Each gas cartridge has to carry a printed label with its gas type, but its body is clear polycarbonate, full of dark granules and of gas at up to 15 bar. Give it an opaque white cover over the closed top end, with at least 40 mm of height for the print.

Measured down from the top of the dome, the body is 25.2 mm in diameter at 11.7 mm and widens evenly to 27.1 mm at 49 mm. A stump of the moulding sprue, up to 0.5 mm high, is left in the middle of the dome. Leave everything lower than 55 mm uncovered. The clamping nut slides over the cartridge from above, through a 37.5 mm mouth. The cover sees only handling at room temperature, never gas or pressure, and must not come off in the hand.

Only print and handling matter here, so I use white ABS: cheap to mould, and easy to print and glue. The glue must be a solvent-free two-part epoxy that its maker approves for polycarbonate. Never use solvent cement for ABS: it can make the body crack under its gas pressure.

It is a closed cup, 51 mm high. The inside follows the body's own taper with 0.05 mm all round for glue, so it slides on freely and is glued to the 37 mm below the dome. The same taper serves as draft in the mould, about 1.4° a side.

The wall is 1.2 mm throughout. At the closed end the outer corner has a 1.8 mm radius and the inner one 0.6 mm, which keeps the wall even round the bend. The flat end is drawn 0.6 mm above the dome, which leaves room for the sprue stump, so the stump needs no second trimming. The glue gap alone would let the cover sink 2 mm on the taper, so when pushed home it rests on the stump or the dome, at most 0.6 mm lower than drawn.

The widest point is 29.6 mm, at the lower edge, so the nut passes easily. That edge lies 49 mm below the top of the dome and leaves the rest of the body in view.

The model, in CadQuery:

```python
"""Top sleeve, closed end up.

z = 0 is its open lower edge; the top of the body's dome is at z = 49.2.
SHELL_H, FLARE_H, SLEEVE_Z and the z of shell_d count up from the body's lower rim instead.
"""

import cadquery as cq

SHELL_H = 252.5
FLARE_H = 16
SHELL_D, SHELL_TOP_D = 36.6, 24.6
GATE_ROOM = 0.6
SLEEVE_H, SLEEVE_WALL, SLEEVE_R, GLUE_GAP = 51, 1.2, 1.8, 0.05
SLEEVE_Z = SHELL_H + GATE_ROOM + SLEEVE_WALL - SLEEVE_H


def turned(*outline):
    """A solid of revolution about z, from (diameter, height) corners."""
    return (
        cq.Workplane("XZ")
        .polyline([(d / 2, z) for d, z in outline])
        .close()
        .revolve(360, (0, 0, 0), (0, 1, 0))
    )


def shell_d(z):
    return SHELL_D + (SHELL_TOP_D - SHELL_D) * (z - FLARE_H) / (SHELL_H - FLARE_H)


mouth, end = shell_d(SLEEVE_Z) + 2 * GLUE_GAP, SHELL_TOP_D + 2 * GLUE_GAP
body = turned((mouth, 0), (mouth + 2 * SLEEVE_WALL, 0), (end + 2 * SLEEVE_WALL, SLEEVE_H), (0, SLEEVE_H),
              (0, SLEEVE_H - SLEEVE_WALL), (end, SLEEVE_H - SLEEVE_WALL))
sleeve = (
    body
    .edges("%CIRCLE")
    .filter(lambda e: abs(e.Center().z - (SLEEVE_H - SLEEVE_WALL)) < 0.01)
    .fillet(SLEEVE_R - SLEEVE_WALL)
    .faces(">Z").edges().fillet(SLEEVE_R)
)

result = sleeve
```
